- Inner half of a cable spiral in a robot's wrist. Two flat motor leads, each 1.6 × 10 mm, run from the fixed fork to the wrist, which turns 245°. The hub turns with the wrist, and must hold the leads so that no pull reaches the motor.
- Datum: the wrist's axis; distances outward from the fork's middle.
- Fixed steel stub: bore 28 mm from 29 to 50, with a flange and screws ending at 50.
- Fixed cup: room of 39.5 mm radius, roof at 64.
- Driver: a 4 mm steel pin on the wrist, square to the axis, centred at 23. Its tip is 10 mm from the axis.
- The motor's side lies at 20. The leads reach it on the side away from the pin.
- Smallest bend of a lead: 5 mm radius.
- Dry, under a cover; 300 a year.

It turns inside a steel stub with no lubricant, so it is acetal, turned from bar and then milled.

The 27.6 mm tube runs in the 28 mm bore. Outside the stub a 2 mm flange, 78 across, keeps the leads off the screws. The leads wind on a 32 mm barrel above it, with 11.7 mm between flange and roof for their 10 mm width. The hub has 0.3 mm of play at each end.

The leads come up the 22 mm bore and leave through a curved slit of 9 mm radius, gentler than they need. The slit is 3.0 mm wide and the pair is 3.2 thick, so it grips them without a clamp.

At the inner end only a tongue on the pin's side reaches in to 20.6. A 4.2 mm slot in it takes the pin. The rest of the tube stops at 27.5 and leaves the leads room to bend toward the motor.

The model, in CadQuery:

```python
"""Cassette hub."""

import math
import cadquery as cq


def polar(radius, angle, about=(0, 0)):
    return about[0] + radius * math.cos(math.radians(angle)), about[1] + radius * math.sin(math.radians(angle))


LEAD_IN = 0.5
FLAT_LEAD = (1.6, 10)  # each of the motor's two leads: flexing ribbon of six FEP cores side by side, 600 V, which are parted toward both ends
CHEEK_WEB = 46
STUB_FLANGE_T = 4
LEAD_SLIT = 2 * FLAT_LEAD[0] - 0.2


class REEL:
    tube = 27.6
    bore = 22
    barrel = 32
    flange = 78
    flange_t = 2
    play = 0.3
    tongue = (20.6, 27.5, 6)  # the tongue's tip, root and inner edge


CUP_DEPTH = 14
REEL_PIN = (4, 45)
REEL_PIN_Y = 23

STUB_FACE = CHEEK_WEB + STUB_FLANGE_T
REEL_FLOOR, CUP_ROOF = STUB_FACE + REEL.play + REEL.flange_t, STUB_FACE + CUP_DEPTH
REEL_TOP = CUP_ROOF - REEL.play
SPIRAL = REEL.barrel / 2 + FLAT_LEAD[0] + 0.4  # the middle of the two leads, on the hub
REEL_TUBE = [(REEL.tube / 2 - LEAD_IN, REEL.tongue[0]), (REEL.tube / 2, REEL.tongue[0] + LEAD_IN), (REEL.tube / 2, REEL_FLOOR - REEL.flange_t), (REEL.flange / 2, REEL_FLOOR - REEL.flange_t),
             (REEL.flange / 2, REEL_FLOOR)]
REEL_BARREL = [(REEL.barrel / 2 - LEAD_IN, REEL_TOP), (REEL.barrel / 2, REEL_TOP - LEAD_IN), (REEL.barrel / 2, REEL_FLOOR)]
PIN_SLOT = (REEL_PIN[0] + 0.2, REEL_PIN_Y + REEL_PIN[0] / 2 + 1)  # its width, and its end

tip, root, edge = REEL.tongue

# the leads leave the hub's bore on a half circle
middle = (SPIRAL / 2, 0)
inner, outer = SPIRAL / 2 - LEAD_SLIT / 2, SPIRAL / 2 + LEAD_SLIT / 2
slit = (
    cq.Workplane("XY", origin=(0, 0, REEL_FLOOR))
    .moveTo(*polar(outer, 10, middle))
    .threePointArc(polar(outer, 80, middle), polar(outer, 150, middle))
    .threePointArc(polar(LEAD_SLIT / 2, 240, polar(SPIRAL / 2, 150, middle)), polar(inner, 150, middle))
    .threePointArc(polar(inner, 80, middle), polar(inner, 10, middle))
    .threePointArc(polar(LEAD_SLIT / 2, -80, polar(SPIRAL / 2, 10, middle)), polar(outer, 10, middle))
    .close()
    .extrude(CUP_DEPTH)
)

tongue_cut = (
    cq.Workplane("XY", origin=(0, 0, tip))
    .center(0, edge - REEL.barrel / 2)
    .rect(REEL.barrel, REEL.barrel)
    .extrude(root - tip)
)
pin_slot = cq.Workplane("XY", origin=(0, 0, tip)).rect(PIN_SLOT[0], 2 * REEL.barrel).extrude(PIN_SLOT[1] - tip)

# z runs outward from the fork's middle, and the pin is on +y; the flange keeps the leads off the stub and its screws
hub = (
    cq.Workplane("XZ")
    .polyline([(REEL.bore / 2, tip), *REEL_TUBE, *REEL_BARREL[::-1], (REEL.bore / 2, REEL_TOP)])
    .close()
    .revolve(360, (0, 0, 0), (0, 1, 0))
    .cut(slit)
    .cut(tongue_cut)
    .cut(pin_slot)
)

result = hub
```
